One of two side plates that hold a robot's shoulder. Origin: shoulder axis at the reducer's face; x rear, y up; mm.

- Reducer, 186 across: pilot 154, twelve M8 on a 170 circle.
- Front brace M8: (-16, -117), (4, -155), (31, -203). Rear brace, x = 262.5: M8 at y -180, -152, -124; 8 mm pins at -166, -138.
- Servo on the inner face, 212.5 from the axis at -38.7°: pilot 120, M8 on 157, sliding 5 along that line.
- Stop block outside: 12 mm pins at (1, -111), (60, -195), entering 9; up to 42 kN on the first.
- Belt tensioner: lug, 24 wide and 14 high, welded to the inner face at (121, -50); its M6 screw pushes the servo down its slots.
- Belt guard: M4, 71 from the servo's centre at 0°, 195°, 270°.
- Cable grommet: 36 hole at (63, -137). Zero pin: 6, on the 170 circle at 165°.
- Deck at y = -218. An arm plate sweeps 16.5 outside the reducer's face; screw heads stand 4.4.

24 a year.

Reducer, motor and stop must keep their places on one plate, so it is laser cut from S235. The tensioner's lug is welded on next, since its weld pulls the plate a little. The reducer's seat, pin holes and motor slots are then milled in one set-up.

At 9.53 mm thick, it leaves 7 mm to the sweeping arm plate, and 2.6 mm over the screw heads. Round the reducer the edge has a radius of 96 mm, 3 mm outside the case. From there it slopes down to a straight foot on the deck.

The servo's pilot and screws sit in slots that point at the shoulder axis, so sliding the motor tensions its belt squarely. Pin holes have 0.02 mm of play, so the plate goes on by hand.

The weak spot is the upper stop pin: 42,000 / (12 × 9) = 389 MPa on the hole, above S235's yield. A full-torque stop may deform it, so it is checked after one.

The part in CadQuery (millimetres):

```python
"""Far cheek. z = 0 is its outer face; the reducer's face, where the brief has its origin, is at z = PLATE."""

import math
import cadquery as cq

SHOULDER_Z = 765
PLATE = 9.53
SLIP = 0.02  # play of a bearing ring or dowel that is pushed home by hand
LEAD = 0.5  # lead-in chamfer
CLEAR = {3: 3.4, 4: 4.5, 5: 5.5, 6: 6.6, 8: 9}
GAUGE = 6
TURRET_PLATE_Z = 477
TURRET_PLATE_H = 19
HOUSING_H = 51
JOINT_CENTRES = 212.5
MOTOR_TRAVEL = 5  # of each large servo in its slots, to tension the belt
CHEEK_R = 96
CHEEK_TOE, CHEEK_KNEE, CHEEK_HEEL = 18, (125, 6), (275, -80)  # from the shoulder axis
SHOULDER_MOTOR_ANGLE = -38.7
BACK_BRACE_W = 25
BRACE_SCREWS = [(-16, -117), (4, -155), (31, -203)]
BACK_BRACE_SCREWS = [(CHEEK_HEEL[0] - BACK_BRACE_W / 2, y) for y in (-180, -152, -124)]
BACK_BRACE_DOWELS = [(CHEEK_HEEL[0] - BACK_BRACE_W / 2, y) for y in (-166, -138)]
GROMMET_AT, GROMMET_HOLE = (63, -137), 36
GUARD_POSTS = 71
GUARD_ANGLES = (0, 195, 270)
SHOULDER_GAUGE_ANGLE = 165  # on the bolt circle of the reducer's case
HORN_DOWELS = [(1, -111), (60, -195)]
HORN_DOWEL_D = 12
MAIN_SERVO = dict(pcd=157, screw=8, pilot=120)
JOINT_GEAR = dict(pilot=154, pcd=170)
HOUSING_Z = TURRET_PLATE_Z + TURRET_PLATE_H
DECK_Z = HOUSING_Z + HOUSING_H
CHEEK_FOOT = DECK_Z - SHOULDER_Z


def polar(r, angle, centre=(0, 0)):
    return centre[0] + r * math.cos(math.radians(angle)), centre[1] + r * math.sin(math.radians(angle))


def ring(pcd, count, start=0, centre=(0, 0)):
    return [polar(pcd / 2, start + 360 * k / count, centre) for k in range(count)]


def tangent(point, r, side, centre=(0, 0)):
    """Where a line from point touches a circle; side 1 is counter-clockwise from point."""
    dx, dy = point[0] - centre[0], point[1] - centre[1]
    return polar(r, math.degrees(math.atan2(dy, dx) + side * math.acos(r / math.hypot(dx, dy))), centre)


def rounded_corner(before, corner, after, r):
    """Start and end of the arc that rounds a corner between two straights."""
    p = cq.Vector(*corner)
    back = (cq.Vector(*before) - p).normalized()
    ahead = (cq.Vector(*after) - p).normalized()
    reach = r / math.tan(back.getAngle(ahead) / 2)
    start, end = p + back * reach, p + ahead * reach
    return (start.x, start.y), (end.x, end.y)


SHOULDER_MOTOR_AT = polar(JOINT_CENTRES, SHOULDER_MOTOR_ANGLE)
CHEEK_CHIN = tangent((CHEEK_TOE, CHEEK_FOOT), CHEEK_R, -1)
GUARD_FEET = [polar(GUARD_POSTS, angle, SHOULDER_MOTOR_AT) for angle in GUARD_ANGLES]
SHOULDER_GAUGE = polar(JOINT_GEAR["pcd"] / 2, SHOULDER_GAUGE_ANGLE)


def cheek_blank():
    crown = tangent(CHEEK_KNEE, CHEEK_R, 1)
    heel_start, heel_end = rounded_corner((CHEEK_HEEL[0], CHEEK_FOOT), CHEEK_HEEL, CHEEK_KNEE, 12)
    knee_start, knee_end = rounded_corner(CHEEK_HEEL, CHEEK_KNEE, crown, 120)
    return (
        cq.Workplane("XY")
        .moveTo(*CHEEK_CHIN)
        .lineTo(CHEEK_TOE, CHEEK_FOOT)
        .lineTo(CHEEK_HEEL[0], CHEEK_FOOT)
        .lineTo(*heel_start)
        .tangentArcPoint(heel_end, relative=False)
        .lineTo(*knee_start)
        .tangentArcPoint(knee_end, relative=False)
        .lineTo(*crown)
        .threePointArc((0, CHEEK_R), CHEEK_CHIN)
        .close()
        .extrude(PLATE)
        .faces(">Z")
        .workplane(origin=(0, 0, PLATE))
        .pushPoints(ring(JOINT_GEAR["pcd"], 12) + BRACE_SCREWS + BACK_BRACE_SCREWS)
        .hole(CLEAR[8])
    )


cheek = (
    cheek_blank()
    .pushPoints([(0, 0)])
    .cskHole(JOINT_GEAR["pilot"], JOINT_GEAR["pilot"] + 2 * LEAD, 90)
)

# Slots for a large servo's pilot and screws; they run along the belt.
pilot_slot = MAIN_SERVO["pilot"] + 0.6
screw_slot = CLEAR[MAIN_SERVO["screw"]]
cheek = (
    cheek.pushPoints([SHOULDER_MOTOR_AT])
    .slot2D(MOTOR_TRAVEL + pilot_slot, pilot_slot, SHOULDER_MOTOR_ANGLE)
    .cutThruAll()
    .pushPoints(ring(MAIN_SERVO["pcd"], 4, 45, SHOULDER_MOTOR_AT))
    .slot2D(MOTOR_TRAVEL + screw_slot, screw_slot, SHOULDER_MOTOR_ANGLE)
    .cutThruAll()
)

cheek = (
    cheek.pushPoints(BACK_BRACE_DOWELS)
    .hole(8 + SLIP)
    .pushPoints([GROMMET_AT])
    .hole(GROMMET_HOLE)
    .pushPoints(GUARD_FEET)
    .hole(4)
    .pushPoints(HORN_DOWELS)
    .hole(HORN_DOWEL_D + SLIP)
    .pushPoints([SHOULDER_GAUGE])
    .hole(GAUGE)
)

result = cheek
```
